A servo motor, mounted beside two others in a robot's gear case, has to drive a wheel that lies beyond the end of its shaft. From the shaft's collar, the 22 mm shaft with its 6 mm key ends at 41 mm, the wheel (73 teeth, module 2, axis 95 mm away) fills 50 to 68 mm, and the pocket ends at 77 mm. Two other wheels, of 65 and 70 mm tip radius on the same axis as the first, lie at 2 to 20 and 24 to 42 mm, and the pinion must slide in past them with its motor. It transmits 29 N m at the peak and up to 3,900 rpm, in grease; a 5 mm disc and an M6 screw into the shaft hold it. Yearly need: 1,000.

The centre distance leaves 190 − 146 = 44 mm of pitch diameter, hence 22 teeth. Their tips pass the larger of the other wheels with 95 − 24 − 70 = 1 mm to spare.

The pinion is 69 mm long, with its 20 mm of teeth at the far end, where they overlap the wheel by 1 mm at each side. The rest is a hub of 35 mm diameter, which runs 7.5 mm clear of the larger of the two other wheels. The 22 mm bore goes right through: 41 mm of it sit on the shaft, and the teeth overhang. With the disc on, the end stands 3 mm short of the pocket's floor.

Tooth force is 29 / 0.022 = 1,320 N, about 110 MPa at the root over the wheel's 18 mm. Hobbed and hardened 16MnCr5 carries that. The keyway runs the whole length, so it can be broached in one pass.

CAD program (build123d, mm):

```python
"""Roll pinion: z = 0 is its toothed far end, and the shaft's collar lies at z = 69."""

import math
from dataclasses import dataclass, replace
from functools import cache
from build123d import *

CENTRE = ((0, 0),)


def polar(r, angle):
    return r * math.cos(math.radians(angle)), r * math.sin(math.radians(angle))


@dataclass(frozen=True)
class Gear:
    """Spur gear: the teeth reach from z = 0 to width, the hub on to length; the keyway lies toward +x."""
    module: float
    teeth: int
    width: float
    bore: float
    key: tuple = None  # width, top from the axis
    hub_d: float = 0
    length: float = 0
    backlash: float = 0.04  # of its mesh, in modules

    @property
    def d(self):
        return self.module * self.teeth

    @property
    def tip_d(self):
        return self.module * (self.teeth + 2)

    @property
    def thinning(self):
        return self.backlash * self.module / 2


CASE_BACKLASH = 0.08  # modules, in the gear case: the centres may close by 0.22, and the three spigots between them stray by 0.15 at most
WRIST_PINION = Gear(2, 22, 20, 22, (6, 13.8), 35, 43, CASE_BACKLASH)
ROLL_PINION = replace(WRIST_PINION, length=69)


def up(z, x=0, y=0):
    return Plane((x, y, z), (1, 0, 0), (0, 0, 1))


def outline(*corners):
    """A polygon; a third number rounds that corner."""
    with BuildSketch() as sketch:
        Polygon(*[c[:2] for c in corners], align=None)
        for x, y, radius in (c for c in corners if len(c) > 2):
            fillet(sketch.vertices().sort_by_distance((x, y, 0))[0], radius)
    return sketch.sketch


def prism(plane, sketch, height, taper=0, mode=Mode.ADD):
    return extrude(plane * sketch, amount=height, taper=taper, mode=mode)


def turn(plane, profile, mode=Mode.ADD):
    """A profile of (radius, height) corners, revolved about the plane's normal."""
    return revolve(plane.location * Plane.XZ.location * outline(*profile), Axis(plane.origin, plane.z_dir), mode=mode)


def rod(plane, d, start, end, spots=CENTRE, mode=Mode.ADD):
    with Locations(*[plane.location * Pos(x, y, (start + end) / 2) for x, y in spots]):
        Cylinder(d / 2, abs(end - start), mode=mode)


def bore(plane, d, start, end, spots=CENTRE):
    rod(plane, d, start, end, spots, Mode.SUBTRACT)


def block(x, y, z, mode=Mode.ADD):
    with Locations((sum(x) / 2, sum(y) / 2, sum(z) / 2)):
        Box(x[1] - x[0], y[1] - y[0], z[1] - z[0], mode=mode)


def each(cuts):
    return [cut for entry in cuts.values() for cut in (entry if isinstance(entry, list) else [entry])]


def machine(cuts):
    """Takes the seats, pads and holes out of the part that is being built."""
    for cut in each(cuts):
        add(cut.tools(), mode=Mode.SUBTRACT, clean=False)


def tooth_half_angle(module, teeth, r, thinning):
    """Half the angle, in degrees, that an involute tooth of 20 degrees takes up at radius r."""
    involute = lambda a: math.tan(a) - a
    pitch_r, pressure = module * teeth / 2, math.radians(20)
    base_r = pitch_r * math.cos(pressure)
    return math.degrees((math.pi * module / 2 - thinning) / (2 * pitch_r) + involute(pressure) - involute(math.acos(min(base_r / r, 1))))


@cache
def teeth_outline(module, teeth, thinning):
    """The outline of a spur gear, with a tooth on +x; each flank is two arcs through points of the involute."""
    root, tip = module * (teeth / 2 - 1.25), module * (teeth / 2 + 1)
    start = max(root, module * teeth / 2 * math.cos(math.radians(20)))
    flank = [(r, tooth_half_angle(module, teeth, r, thinning)) for r in (start + share * (tip - start) for share in (0, 0.12, 0.3, 0.65, 1))]
    edges, step, foot = [], 360 / teeth, flank[0][1]
    for a in (k * step for k in range(teeth)):
        for side in (-1, 1):
            edges += [Edge.make_three_point_arc(*[polar(r, a + side * half) for r, half in arc]) for arc in (flank[:3], flank[2:])]
            if start > root:
                edges.append(Edge.make_line(polar(root, a + side * foot), polar(start, a + side * foot)))
        edges.append(Edge.make_three_point_arc(*[polar(tip, a + k * flank[-1][1]) for k in (-1, 0, 1)]))
        edges.append(Edge.make_three_point_arc(*[polar(root, a + b) for b in (foot, step / 2, step - foot)]))
    with BuildSketch() as sketch:
        make_face(edges)
    return sketch.sketch


def keyed_bore(d, key, start, end):
    bore(up(0), d, start, end)
    block((0, key[1]), (-key[0] / 2, key[0] / 2), (start, end), Mode.SUBTRACT)


def gear_profile(gear):
    """The outside of a gear's blank, from the toothed end."""
    rim = [(gear.tip_d / 2, 0), (gear.tip_d / 2, gear.width)]
    return rim + ([(gear.hub_d / 2, gear.width), (gear.hub_d / 2, gear.length - 0.5), (gear.hub_d / 2 - 0.5, gear.length)] if gear.hub_d else [])


def plain_bore(d, length):
    return [(d / 2 + 0.5, 0), (d / 2, 0.5), (d / 2, length - 0.5), (d / 2 + 0.5, length)]


gear = ROLL_PINION
inside = None
cuts = None

length = gear.length or gear.width
with BuildPart() as wheel:
    prism(up(0), teeth_outline(gear.module, gear.teeth, gear.thinning), gear.width)
    if gear.hub_d:
        turn(up(0), [(0, gear.width), *gear_profile(gear)[2:], (0, length)])
    turn(up(0), [(0, 0), *(inside or plain_bore(gear.bore, length)), (0, length)], Mode.SUBTRACT)
    if gear.key:
        keyed_bore(gear.bore, gear.key, 0, length)
    machine(cuts or {})

result = wheel.part
```
